A portable welding robot has a mast that stands on its deck behind the arm. This part joins the two; 40 are needed a year. Measure x backward from the arm's turning axis and z up from the deck's top.

- The deck is flat steel and ends at x = 262. The arm's foot reaches x = 102.
- The mast's back plate is 6 mm thick and 188 mm wide, with faces at x = 200 and 206 and its lower edge at z = 210.
- Inside the mast, keep behind x = 135 and below z = 415.
- The wire spool turns behind the back plate, from x = 222 back, and reaches down to z = 207.
- A 4 mm socket plate joins one side: rear face x = 256, z = 0 to 160. A 4 mm bracket joins the other: top z = 180, from x = 176 back.
- The crane pulls up with 3,200 N, anywhere from x = -2 to 84.
- A sideways jolt of 1 g acts on 60 kg, centred 415 mm above the back plate's lower edge.
- Workshop use, with spatter.

The sideways jolt decides the thickness: 60 x 9.81 x 0.415 = 244 N m at the back plate's lower edge. There the part is 57 mm wide. In 20 mm plate that gives 244,000 / 3,800 = 64 N/mm², far below the yield of S355, even without help from the back plate. The crane's worst pull bends the same section in its strong direction: 3,200 x 173.5 mm = 555 N m, or 51 N/mm².

One flat laser-cut plate does the whole job. Its foot is 132 mm long on the deck, for a long weld, and stays 22 mm behind the arm's foot. Above, it narrows to fit inside the mast and runs 192 mm up the back plate, which also rests on a 6 mm ledge while it is welded. The two front corners where it narrows have 40 mm radii. A 46 mm hole goes through the foot. Both faces' edges are broken by 0.4 mm on the mill before welding and coating.

CAD program (CadQuery, mm):

```python
"""Spine, drawn flat: x runs backward from the arm's turning axis, y runs up with the deck's top at y = 125, and z is the thickness."""

import cadquery as cq

PLATE_BREAK = 0.4
DECK_Z = 125
PLATE_T = 6
MAST_BACK = 206
MAST_STEP = 137
MAST_BOTTOM = 335
MAST_WAIST = 532
SPINE_T, SPINE_X, SPINE_HOLE = 20, (124, 256), (206, 182, 46)
SOCKET_BRACKET_Z = (240, 305)


def outline(*corners):
    """A flat outline, from corners (x, y) or (x, y, radius)."""
    points = [c[:2] for c in corners]
    flat = cq.Sketch().polygon(points + points[:1])
    for x, y, radius in (c for c in corners if len(c) > 2):
        flat = flat.vertices(cq.selectors.NearestToPointSelector((x, y, 0))).fillet(radius).reset()
    return flat


def break_plate(plate):
    """Chamfers both faces of a flat plate, round its outline and the holes that it has so far."""
    return plate.faces("|Z").edges().chamfer(PLATE_BREAK)


MAST_INSIDE = MAST_BACK - PLATE_T

x, z, d = SPINE_HOLE
spine = (
    cq.Workplane("XY")
    .placeSketch(
        outline(
            (SPINE_X[0], DECK_Z),
            (SPINE_X[1], DECK_Z),
            (SPINE_X[1], SOCKET_BRACKET_Z[1] + 12, 6),
            (MAST_BACK + 12, SOCKET_BRACKET_Z[1] + 16),
            (MAST_BACK, MAST_BOTTOM),
            (MAST_INSIDE, MAST_BOTTOM),
            (MAST_INSIDE, MAST_WAIST - 5),
            (MAST_STEP + 6, MAST_WAIST - 5, 10),
            (MAST_STEP + 6, MAST_BOTTOM, 40),
            (SPINE_X[0], MAST_BOTTOM - 45, 40),
        )
    )
    .extrude(SPINE_T)
    .faces(">Z")
    .workplane(origin=(x, z, SPINE_T))
    .hole(d)
)

result = break_plate(spine)
```
